A bag charm hangs from one length of soft TPU cord, 3.5 mm thick. The cord forms a long loop below and a small eye above, and this part joins the two and hides both cord ends.

Origin midway between the long loop's legs where they enter; z up, mm:
- Long loop's legs enter at x ±1.9, side by side.
- Eye's legs leave at the top, one in front of the other, at about y ±2, with the whole bundle leaning 11.5° toward +x.
- One strand runs right through. The other two ends stop inside, at z 6 (from below) and z 10 (from above).
- Pull: 70 N between loop and eye, so 35 N on each leg.
- It is handled, bent and rubbed daily, and should look like cordage, not like a block.
- 100,000 a year.

Two loose ends have to hold 35 N each. The lower one is buried for about 6 mm, which gives π × 3.5 × 6 = 66 mm² of contact, so the joint sees about 0.5 MPa in shear. Moulding TPU straight over the TPU cord gives that contact all round, with no knot, clamp or separate glue. Its hold on the cord remains to be pull-tested.

The barrel leans with the cord and is about 10.5 mm across and 20 mm long. At the foot, the two legs together are about 7.3 mm wide inside about 8.6 mm, so only some 0.6 mm of material covers them. Six bulging turns with slanted grooves between them make it look like wound cord.

The top is cut at a slant, where the eye's legs leave one in front of the other. The mould is injection type with a sliding jaw, which closes round those legs and lets them out. The hollow in the slanted top is only 1.3 mm deep, so that it draws.

The part in CadQuery (millimetres):

```python
"""Binding. The brief's origin lies at BINDING_AT, (-18.3, 0, -22.4) here; the axes point the same way."""

import cadquery as cq

CORD_D = 3.5
CORD_PATH = ((-19.2, 1.2, -16.5), (-20.2, 0, -22.8), (-21.5, 0, -28.5), (-23.2, 0, -35), (-25.1, 0, -42), (-26.2, 0, -48.5), (-25.5, 0, -54), (-23.1, 0, -57.7), (-19.5, 0, -58.8),
             (-15.8, 0, -57.2), (-14.1, 0, -53), (-13.9, 0, -48), (-14.5, 0, -42), (-15.4, 0, -35), (-16.2, 0, -28.5), (-16.4, 0, -22.8), (-16.1, -1.1, -17.5), (-15.7, -2, -12.8),
             (-13.2, -2.6, -9.2), (-8.6, -2.6, -7.2), (-4.8, -1.8, -4.5), (-3.3, 0, -1.1), (-4.5, 2.5, 1.3), (-7.6, 3.7, 1.5), (-10.9, 3, -1.1), (-13.4, 1.8, -4.7), (-15.2, 1.7, -9), (-16.3, 1.8, -12))
BINDING_AT, BINDING_LEAN = (-18.3, 0, -22.4), 11.5
TURNS = ((0, 4.35, 0, -22), (1.8, 4.35, 8, -20), (3.6, 4.45, 13, -9), (5.6, 4.6, 17, -15), (7.7, 4.75, 19, -3), (9.9, 4.85, 19, -9), (12.2, 4.9, 19, 6))  # each groove: height, radius, tilt, slant
TURN_BULGE = 0.35
BINDING_NECK = ((15.2, 5, 10, 3), (18.4, 4.2, 3, 0), (21, 2.6, 0, 0))
BINDING_MOUTH = ((-14, -0.5, -6.2), (0.6, -0.62, 0.5))  # the slanted top: a point and the way it faces
CUFF_AT, CUFF_R, CUFF_DEPTH = (0.4, 0.1), 7, 1.3  # the hollow in that top is shallow, so that the mould draws from it

ORIGIN, X_DIR, Y_DIR, Z_DIR = cq.Vector(0, 0, 0), cq.Vector(1, 0, 0), cq.Vector(0, 1, 0), cq.Vector(0, 0, 1)


def cord_line():
    return cq.Edge.makeSpline([cq.Vector(*p) for p in CORD_PATH])


def make_cord():
    path, side, rounds, count = cord_line(), Y_DIR, [], 64
    for k in range(count + 1):
        heading = path.tangentAt(k / count)
        side = (side - heading * side.dot(heading)).normalized()
        plane = cq.Plane(path.positionAt(k / count), side, heading)
        rounds.append(cq.Wire.makeCircle(CORD_D / 2, ORIGIN, Z_DIR).moved(cq.Location(plane)))
    return cq.Workplane(obj=cq.Solid.makeLoft(rounds))


BINDING_AXIS = cq.Location(cq.Vector(*BINDING_AT), Y_DIR, BINDING_LEAN)


def binding_barrel():
    """Six bulging turns, each lofted from groove to groove, and a plain neck."""

    def hoop_at(z, r, tilt, slant):
        place = BINDING_AXIS * cq.Location(cq.Vector(0, 0, z), X_DIR, tilt) * cq.Location(ORIGIN, Y_DIR, slant)
        return cq.Wire.makeCircle(r, ORIGIN, Z_DIR).moved(place)

    lofts = []
    for low, high in zip(TURNS, TURNS[1:]):
        z, r, tilt, slant = [(a + b) / 2 for a, b in zip(low, high)]
        lofts.append(cq.Solid.makeLoft([hoop_at(*low), hoop_at(z, r + TURN_BULGE, tilt, slant), hoop_at(*high)]))
    neck = cq.Solid.makeLoft([hoop_at(*row) for row in (TURNS[-1], *BINDING_NECK)])
    return cq.Workplane(obj=neck.fuse(*lofts).clean())


MOUTH_PLANE = cq.Plane(origin=BINDING_MOUTH[0], normal=BINDING_MOUTH[1])


def cuff_hollow():
    place = cq.Location(MOUTH_PLANE) * cq.Location(cq.Vector(*CUFF_AT, CUFF_R - CUFF_DEPTH), X_DIR, 90)
    return cq.Workplane(obj=cq.Solid.makeSphere(CUFF_R, ORIGIN, Z_DIR, -90, 90, 360).moved(place))


above_mouth = cq.Workplane(MOUTH_PLANE).rect(80, 80).extrude(40)

result = binding_barrel().cut(above_mouth).cut(cuff_hollow()).cut(make_cord())
```
